Two infrared emitters and a receiver stand on a circuit board behind a toy robot's chest, and the receiver must see only light that comes back from outside. Measure from the receiver's axis at the board's front face. The emitters are at X ±10 mm, with 5 mm lenses and 5.8 mm flanges. The receiver is 6 mm wide, reaches 3.8 mm down and 3.2 mm up, and has a 5 mm lens. Ahead of the board, the emitters' flanges end at 5 mm and their lenses at 12.6 mm; the receiver's body ends at 6.5 mm and its lens at 11.5 mm. The chest's outer face lies 12.9 mm ahead at the middle and 12.2 mm at the emitters. Its windows are 7.4, 8.4 and 7.4 mm across, joined by a 1.8 mm slot. Solder joints begin 15.5 mm to either side, and a switch 6.7 mm above. The guide of the switch's button begins 5.3 mm above, and reaches from the chest to 5.5 mm from the board. Yearly need: 100,000.

Light must not cross from emitter to receiver inside the chest, so each gets its own closed cell. One black ABS moulding does this, coloured with carbon black, because some black dyes let infrared through: a block of 30 x 10.5 mm, which keeps off the solder joints and the switch and clears the button's guide by 0.1 mm, with its foot 0.1 mm from the board. At the foot the receiver's cell is 8.2 mm square and the emitters' are 7.6 mm. About 2 mm of black plastic is left between them.

Three tubes run on through the chest windows, with 0.1 mm of room all round, and are cemented there. Their bores are 5.3 mm for the emitters and 5.9 mm for the receiver. They end 0.2 to 0.5 mm proud of the chest, so its edges don't throw light back. A 1.6 mm bar fills the slot and joins the eyes into one dark band. Walls have 0.6 degrees of draft, and three core pins form cells and bores.

CAD program (CadQuery, mm):

```python
"""Sensor bezel. Its black walls run down to the board, so that each emitter and the receiver stand in a cell of their own.
Z = 0 is the roof of the cells, 6.9 mm ahead of the board's front face on the receiver's axis. Z points out of the chest, and Y up."""

import cadquery as cq

RIB = 1.2
SENSORS = ((-10, 7.2, 5.2), (0, 8.2, 5.8), (10, 7.2, 5.2))
BEZEL_Z, BEZEL_TOP, BEZEL_BAR = 23.4, 29.6, 1.6
BEZEL_W, BEZEL_H, BEZEL_CELL = 30, 10.5, 8
BOARD_Z, BOARD_THICK = 14.9, 1.6
BEZEL_FOOT = BOARD_Z + BOARD_THICK + 0.1 - BEZEL_Z
DRAFT = 0.6


def block(x, width, height, z0, z1, radius):
    """A block with round corners, centred on (x, 0); it narrows from z0 to z1."""
    profile = cq.Sketch().rect(width, height).vertices().fillet(radius)
    return cq.Workplane("XY", origin=(x, 0, z0)).placeSketch(profile).extrude(z1 - z0, taper=DRAFT)


def post(x, z0, z1, d):
    """A round post, d across at z0; it narrows toward z1."""
    return cq.Workplane("XY", origin=(x, 0, z0)).circle(d / 2).extrude(z1 - z0, taper=DRAFT)


result = block(0, BEZEL_W, BEZEL_H, BEZEL_FOOT, RIB, 3)

for x, _, _ in SENSORS:
    cell = BEZEL_CELL - 0.6 * bool(x)
    result = result.cut(block(x, cell + 0.2, cell + 0.2, BEZEL_FOOT, 0, (2 if x else 0.6) + 0.1))

for x, d, _ in SENSORS:
    result = result.union(post(x, 0.5, BEZEL_TOP - BEZEL_Z - abs(x) / 25, d))

bar = (
    cq.Workplane("XY", origin=(0, 0, 0.5))
    .rect(SENSORS[-1][0] - SENSORS[0][0], BEZEL_BAR)
    .extrude(BEZEL_TOP - BEZEL_Z - 0.9 - 0.5, taper=DRAFT)
)
result = result.union(bar)

for x, _, bore in SENSORS:
    result = result.cut(post(x, 0, 8, bore + 0.1))
```
